The lower end of an airboat's rudder shaft needs a bearing support on deck that also limits the rudder's swing. The shaft is 6 mm in diameter and turns in a flanged plastic bush, 8 mm outside, 3 mm long below its 12 mm flange. M4 studs rise from the deck 20 mm ahead of and behind the shaft's axis. A tiller rests on the bush's flange, which is 1 mm thick. It has a 16 mm boss and an arm 10 mm wide and 4 mm thick, which points to starboard when the rudder is straight. The arm must be stopped at 35° to either side, against a stalled servo's 2 N·m. Muddy water washes over it, and we need 200 a year.

Bearing and stops belong in one piece, because bush seat and pin holes are then drilled in one jig, which fixes the stop angle. The blank is laser cut from 5 mm 5052. The bush seat is drilled and reamed to 8 mm H7, with a 0.5 mm lead-in.

Two 3 mm spring pins stop the arm. They sit 13 mm from the axis at ±65°: 35° of swing, plus 30° for half the arm's width and the pin's radius.

At stall a pin takes 2 N·m / 11.3 mm = 177 N, about 3 mm above the plate. In a 5 mm deep hole the push and the tilting together give about 90 MPa at the edge. A 3 mm plate would reach about 200 MPa, roughly this sheet's yield.

The outline is a 40 mm disc with two rounded ears, 56 mm long in all. The ears hold 4.5 mm holes for the deck studs, whose nuts stay clear of the swinging arm.

The model, in OpenSCAD:

```openscad
// Rudder foot.

$fn = 96;

CLEAR = 4.5; // M4
LEAD_IN = 0.5;
RUDDER_STOP = 35;
BUSH_D = 8;
FOOT_T = 5;
FOOT_R = 20;
FOOT_END_R = 8;
FOOT_STUD_Y = 20;
FOOT_FILLET = 2;
PIN_D = 3;
PIN_R = 13;
TILLER_W = 10;
PIN_ANGLE = RUDDER_STOP + asin((TILLER_W + PIN_D) / 2 / PIN_R);
SIDES = [-1, 1]; // aft, forward
STOP_PINS = [for (s = SIDES) [PIN_R * cos(PIN_ANGLE), s * PIN_R * sin(PIN_ANGLE)]];
eps = 0.01;

module outline() {
    difference() {
        offset(r = -FOOT_FILLET) offset(delta = FOOT_FILLET) union() {
            circle(FOOT_R);
            hull()
                for (s = SIDES)
                    translate([0, s * FOOT_STUD_Y]) circle(FOOT_END_R);
        }
        for (p = STOP_PINS)
            translate(p) circle(d = PIN_D);
        for (s = SIDES)
            translate([0, s * FOOT_STUD_Y]) circle(d = CLEAR);
    }
}

module bush_hole() {
    translate([0, 0, -eps])
        cylinder(h = FOOT_T + 2 * eps, d = BUSH_D); // H7
    translate([0, 0, FOOT_T - LEAD_IN])
        cylinder(h = LEAD_IN + eps, r1 = BUSH_D / 2, r2 = BUSH_D / 2 + LEAD_IN + eps);
}

difference() {
    linear_extrude(FOOT_T) outline();
    bush_hole();
}
```
